Design the second reduction gear of a miniature servo: it takes motion from one gear and passes it to the next. Heights are from the thrust face on which it runs.
- It turns freely on a fixed 1.48 mm steel pin.
- Input: a pinion of 10 teeth, module 0.2, 20°, shift +0.5, reaching up to 0.6 mm. Reduction about 4.1.
- Output: a wheel of 37 teeth, module 0.2, 25°, shift +0.07, at 0.7 to 1.75 mm. Reduction about 2.85.
- Both neighbours turn on one axis, 5.1 mm away.
- On the opposite side, 6 mm away, stands a 3.4 mm shaft that must not be touched.
- The next gear on the pin rests on this one at 1.9 mm.
- Torque at stall is 0.057 N m. Greased; 3,000 a year.

The centres settle the wheel: 5.1 mm at module 0.2 makes 51 teeth, less the pinion's 10 leaves 41. With a shift of -0.5 it is 8.4 mm across and passes the shaft with 6 - 4.2 - 1.7 = 0.1 mm.

The output pinion has 13 teeth for the reduction of 2.85. Its shift of +0.45 makes up the 5.1 mm centres and thickens the teeth. Its roots stand at 2.28 mm, leaving 0.39 mm round the 1.5 mm bore.

The wheel is 0.55 mm thick, so the 37-tooth wheel runs 0.15 mm above it. The pinion rises directly from the wheel, with no room for a hob to run out, so both are moulded in one from 16MnCr5. The bore is reamed before case hardening and has 0.02 mm of running play.

A hub of 2.25 mm, just inside the roots, stands 0.1 mm above the teeth and carries the next gear.

CAD program (build123d, mm):

```python
"""Gear 2."""

import collections
import math
from build123d import *

LEAD_IN = 0.3
SMALL_CHAMFER = 0.1
Mesh = collections.namedtuple("Mesh", "module pinion wheel angle pinion_shift wheel_shift face thinning centres")
MESHES = {
    1: Mesh(0.2, 9, 35, 20, 0.45, -0.45, 0.45, 0.02, 4.4),  # motor pinion to gear 1
    2: Mesh(0.2, 10, 41, 20, 0.5, -0.5, 0.55, 0.02, 5.1),  # gear 1 to gear 2
    3: Mesh(0.2, 13, 37, 25, 0.45, 0.07, 1.05, 0.02, 5.1),  # gear 2 to gear 3
    4: Mesh(0.3, 10, 24, 25, 0.35, -0.35, 1.75, 0.015, 5.1),  # pinion 3 to gear 4
    5: Mesh(0.3, 11, 29, 25, 0.5, -0.5, 3.05, 0.015, 6),  # pinion 4 to the output gear
}
PINION_ADDENDUM = 0.8  # modules; the short tips keep a land of over 0.4 module
BORE_A = 1.1
BORE_B = 1.5
GEAR_BORE = {1: BORE_A, 2: BORE_B, 3: BORE_A, 4: BORE_B}
DECK = 25.75
HUB_H = 0.1
WHEEL_GAP = 0.15
WHEEL_Z = {k: DECK + WHEEL_GAP + sum(MESHES[j].face + WHEEL_GAP for j in range(1, k)) for k in MESHES}
WHEEL_TOP = {k: WHEEL_Z[k] + MESHES[k].face for k in MESHES}
GEAR_TOP = {k: WHEEL_TOP[k + 1] + WHEEL_GAP for k in GEAR_BORE}
HUB_D = {1: 1.65, 2: 2.25, 3: 2.4, 4: 2.8}  # just under each pinion's roots
ON_FLOOR = (Align.CENTER, Align.CENTER, Align.MIN)


def level(z):
    return Plane.XY.offset(z)


def half_section(points):
    """A closed outline of (radius, z) points, to be revolved about Z."""
    with BuildSketch(Plane.XZ) as section:
        with BuildLine():
            Polyline(*points, close=True)
        make_face()
    return section.sketch


def mouth(d, z, way, size=LEAD_IN):
    """The half section of a lead-in chamfer on a bore that opens at z; way is 1 if it opens upward."""
    return half_section([(0, z), (d / 2 + size, z), (d / 2, z - way * size), (0, z - way * size)])


def tip_d(module, teeth, shift, addendum=1):
    return module * (teeth + 2 * shift + 2 * addendum)


def pinion_d(k):
    return tip_d(MESHES[k].module, MESHES[k].pinion, MESHES[k].pinion_shift, PINION_ADDENDUM)


def wheel_d(k):
    return tip_d(MESHES[k].module, MESHES[k].wheel, MESHES[k].wheel_shift)


def gear_sketch(mesh, teeth, shift, outside, thinner=0):
    """Involute teeth with round roots; one tooth is centred on +X."""
    alpha, pitch_r = math.radians(mesh.angle), mesh.module * teeth / 2
    base_r = pitch_r * math.cos(alpha)
    root_r, tip_r = pitch_r + mesh.module * (shift - 1.25), outside / 2
    start_r = max(base_r, root_r + 0.2 * mesh.module)
    width = mesh.module * (math.pi / 2 + 2 * shift * math.tan(alpha)) - mesh.thinning - thinner

    def involute(angle):
        return math.tan(angle) - angle

    def polar(r, angle):
        return r * math.cos(angle), r * math.sin(angle)

    radii = [start_r + (tip_r - start_r) * (i / 4) ** 1.5 for i in range(5)]
    flank = [(r, width / 2 / pitch_r + involute(alpha) - involute(math.acos(min(base_r / r, 1)))) for r in radii]
    step = 2 * math.pi / teeth
    with BuildSketch() as outline:
        with BuildLine():
            for at in (k * step for k in range(teeth)):
                rising = [polar(r, at - half) for r, half in flank]
                falling = [polar(r, at + half) for r, half in reversed(flank)]
                Spline(*rising)
                ThreePointArc(rising[-1], polar(tip_r, at), falling[0])
                Spline(*falling)
                ThreePointArc(falling[-1], polar(root_r, at + step / 2), polar(start_r, at + step - flank[0][1]))
        make_face()
    return outline.sketch


def pinion_sketch(k):
    """The driving pinion of a mesh."""
    return gear_sketch(MESHES[k], MESHES[k].pinion, MESHES[k].pinion_shift, pinion_d(k))


def wheel_sketch(k):
    """The driven wheel of a mesh."""
    return gear_sketch(MESHES[k], MESHES[k].wheel, MESHES[k].wheel_shift, wheel_d(k))


k = 2
stock = 0

face, length, bore = MESHES[k].face, GEAR_TOP[k] - WHEEL_Z[k], GEAR_BORE[k] - 2 * stock
with BuildPart() as gear:
    extrude(wheel_sketch(k), amount=face)
    extrude(level(face) * pinion_sketch(k + 1), amount=length - HUB_H - face)
    Cylinder(HUB_D[k] / 2, length + stock, align=ON_FLOOR)
    Hole(bore / 2)
    revolve(mouth(bore, length + stock, 1, SMALL_CHAMFER + 2 * stock), Axis.Z, mode=Mode.SUBTRACT)

result = gear.part
```
